One nut holds the replaceable coil on a valve's solenoid tube; you are designing that nut. Measure everything from the coil's outer end face, along the tube.

The tube is 22 mm in diameter. It carries an M22 x 1.5 thread from 6.3 to 14.7 mm, the last millimetre of which is chamfer. An 11 mm nose then continues to 18.7 mm. A pin in the nose's end shifts the valve by hand, so a thin tool must reach it with the nut in place.

A 21.5 x 2 mm O-ring sits on the tube against the coil's face. The nut has to press it onto both, because the valve is hosed down. The coil's face is flat out to 35 mm diameter and is moulded plastic.

Fitters tighten to 5 N·m with a spanner, and the coil runs hot all shift. The manifold is 22 mm below the tube's axis. We build 100,000 valves a year with one nut each.

Tightened to 5 N·m, the nut pulls with about 5/(0.2 x 0.022) = 1.1 kN. Over 5.9 mm of full thread that is 1,100/(π x 22 x 5.9 x 0.5) = 5.4 MPa in shear. Glass-filled nylon carries this, so the nut is injection moulded in PA6-GF30, with its thread formed on an unscrewing core.

The collar is 35 mm across, all the flat face there is, and loads the coil's plastic with about 3 MPa. Inside it, a 45° cone opens to 27.6 mm and wedges the O-ring against tube and coil together. A plain bore, narrowing from 22.8 to 22.6 mm, follows up to the thread.

The 2.5 mm end wall starts at 15.5 mm, 0.8 mm beyond the tube's shoulder, so the wall doesn't stop the nut short of the coil. Its 11.6 mm hole lets the nose stand out by 0.7 mm and keeps the hand pin in reach.

The thread mustn't stop the nut short either. If it started at 6.3 mm, just where the tube's thread ends, the nut would jam there with a slightly short coil, before it clamps. So the plain bore runs on to 7.8 mm, one pitch further, which is more than the 0.8 mm that the end wall allows. That leaves 5.9 mm of full thread, up to the tube's chamfer at 13.7 mm.

Six flats, 26.5 mm across, take the spanner and leave at least 2.1 mm of wall outside the thread.

The part in FreeCAD (millimetres):

```python
"""Coil nut."""

from math import cos, pi, radians, sin, tan
import FreeCAD as App
import Part
from FreeCAD import Vector

DRAFT = 0.5
STROKE = 4
TUBE_D = 22
POLE = 22
ARMATURE_L = 21
FLOAT = 0.3  # play behind the solenoid's armature
OVERRIDE_HEAD_T = 1.5
TUBE_END_X = POLE + STROKE + ARMATURE_L + FLOAT + OVERRIDE_HEAD_T
NUT_THREAD_FROM = 3
NUT_PITCH = 1.5  # the nut's thread starts this far past the end of the tube's, so that a short coil is still clamped
NOSE_D = 11
COIL_L = 45.5
NUT_L, NUT_D, NUT_AF, HEX_FROM = 18, 29.6, 26.5, 8.5
COLLAR_D = 35
COLLAR_T = 3.2
NUT_END_T = 2.5
NUT_SEAL = 2.8  # cone that presses the O-ring on both tube and coil


def turned(*profile):
    """A round piece about X, from its (x, radius) outline."""
    points = [Vector(x, radius, 0) for x, radius in profile]
    face = Part.Face(Part.makePolygon(points + points[:1]))
    return face.revolve(Vector(0, 0, 0), Vector(1, 0, 0), 360)


def hexagon(x, af):
    """A hexagon across X, with flats towards +y and -y."""
    corner = af / 2 / cos(pi / 6)
    angles = [radians(30 + 60 * i) for i in range(6)]
    points = [Vector(x, corner * cos(a), corner * sin(a)) for a in angles]
    return Part.makePolygon(points + points[:1])


r, lean, plain = NUT_D / 2, tan(radians(DRAFT + 0.2)), NUT_THREAD_FROM + NUT_PITCH + TUBE_END_X - COIL_L
hex_l = NUT_L - HEX_FROM
flats = Part.makeCylinder(COLLAR_D / 2, hex_l, Vector(HEX_FROM, 0, 0), Vector(1, 0, 0))
flats = flats.cut(Part.makeLoft([hexagon(HEX_FROM, NUT_AF),
                                 hexagon(NUT_L, NUT_AF - 2 * hex_l * tan(radians(1)))], True, True))

nut = turned((0, 0), (0, COLLAR_D / 2), (COLLAR_T, COLLAR_D / 2 - 0.1), (COLLAR_T, r),
             (NUT_L, r - (NUT_L - COLLAR_T) * lean), (NUT_L, 0))
nut = nut.makeFillet(0.8, [e for e in nut.Edges if isinstance(e.Curve, Part.Circle)
                           and abs(e.Curve.Center.x - COLLAR_T) < 0.01])
nut = nut.cut(flats)
nut = nut.cut(turned((0, 0), (0, TUBE_D / 2 + NUT_SEAL), (NUT_SEAL - 0.4, TUBE_D / 2 + 0.4), (plain, TUBE_D / 2 + 0.3), (plain, TUBE_D / 2),
                     (NUT_L - NUT_END_T, TUBE_D / 2), (NUT_L - NUT_END_T, NOSE_D / 2 + 0.3), (NUT_L, NOSE_D / 2 + 0.3), (NUT_L, 0)))

result = nut
Part.show(result)
```
